A round metal column hangs under the nose of a plastic-bodied rover. Four M6 screws come down through the hull to hold it, and water must not follow them back up.

- The column's head is a flat disc, 48 mm in diameter.
- The screws lie on a 26 mm circle inside steel spacers, 10 mm outside and 8 mm long. These pass through the hull's wall and stand between the head and a 10 mm aluminium bracket, which lies on the wall inside the hull, so they carry the clamping force.
- The wall is 4.5 mm thick and varies by a fifth.
- Seal the gap that remains between wall and head, round every spacer.
- Splashes, wet clippings, and shocks when the nose meets a trunk.
- Quantity: 200 a year.

The spacers fix the gap, not the screws' torque: 8 - 4.5 = 3.5 mm, and 2.6 to 4.4 mm over the wall's scatter. So the seal must be soft and thick. Closed-cell foam of 5 mm is squeezed by 1.5 mm as a rule, and still by 0.6 mm under the thinnest wall.

It is a disc of 48 mm, the full size of the column's head, with four 10 mm holes that fit the spacers closely. Outside each spacer, 6 mm of foam remains before the edge, which is the path that water would have to take.

The screws' clamping force bypasses the foam, so shocks can't flatten it, and the screws lose no preload as it settles. Thread locker keeps shocks from turning them loose. A steel-rule die cuts outline and holes together from sheet.

CAD program (build123d, mm):

```python
"""Column gasket."""

import math
from build123d import *

THICK_FOAM = 5
COLUMN_PCD = 26
COLUMN_HEAD = (48, 4)
LIMITER_D = 10


def polar(r, degrees):
    return r * math.cos(math.radians(degrees)), r * math.sin(math.radians(degrees))


def circle_of(pcd, count, first=0):
    return [polar(pcd / 2, first + 360 * k / count) for k in range(count)]


def outline(corners, grow=0):
    """A polygon of corners (u, v) or (u, v, radius), grown all round."""
    points = [c[:2] for c in corners]
    turn = sum(a[0] * b[1] - a[1] * b[0] for a, b in zip(points, points[1:] + points[:1]))
    with BuildSketch() as sketch:
        Polygon(*(points if turn > 0 else points[::-1]), align=None)
        for u, v, *radius in corners:
            if any(radius):
                fillet(sketch.vertices().sort_by_distance((u, v, 0))[0], radius[0])
        if grow:
            offset(amount=grow)
    return sketch.sketch


def turned(profile):
    """The solid of a profile of (radius, z) or (radius, z, corner radius) about z."""
    with BuildPart() as solid:
        with BuildSketch(Plane.XZ):
            add(outline(profile))
        revolve(axis=Axis.Z)
    return solid.part


PITCH = {3: 0.5, 4: 0.7, 5: 0.8, 6: 1, 8: 1.25, 12: 1}  # ISO metric coarse, but M12 is fine


def drills(holes):
    """What those holes take out."""
    solids = []
    for h in holes:
        core = (h["d"] - PITCH[h["d"]]) / 2 if "tap" in h else h["d"] / 2
        wall = [(h["d"] / 2, -1), (h["d"] / 2, h["tap"]), (core, h["tap"])] if h.get("tap", h["depth"]) < h["depth"] else [(h["d"] / 2, -1)]
        if "sink" in h:
            wall = [(h["sink"] / 2, -1), (h["sink"] / 2, 0), (core, h["sink"] / 2 - core)]
        solids.append(Plane(h["at"], z_dir=h["along"]) * turned([(0, -1), *wall, (wall[-1][0], h["depth"]), (0, h["depth"])]))
    return solids


def disc(d):
    with BuildSketch() as sketch:
        Circle(d / 2)
    return sketch.sketch


COLUMN_SCREWS = circle_of(COLUMN_PCD, 4, 45)
shape = disc(COLUMN_HEAD[0])
thickness = THICK_FOAM
holes = [(x, y, LIMITER_D) for x, y in COLUMN_SCREWS]
windows = ()
drilled = ()

with BuildPart() as plate:
    with BuildSketch():
        add(shape)
        for x, y, d in holes:
            with Locations((x, y)):
                Circle(d / 2, mode=Mode.SUBTRACT)
        if windows:
            add(list(windows), mode=Mode.SUBTRACT)
    extrude(amount=thickness)
    if drilled:
        add(drills(drilled), mode=Mode.SUBTRACT)

result = plate.part
```
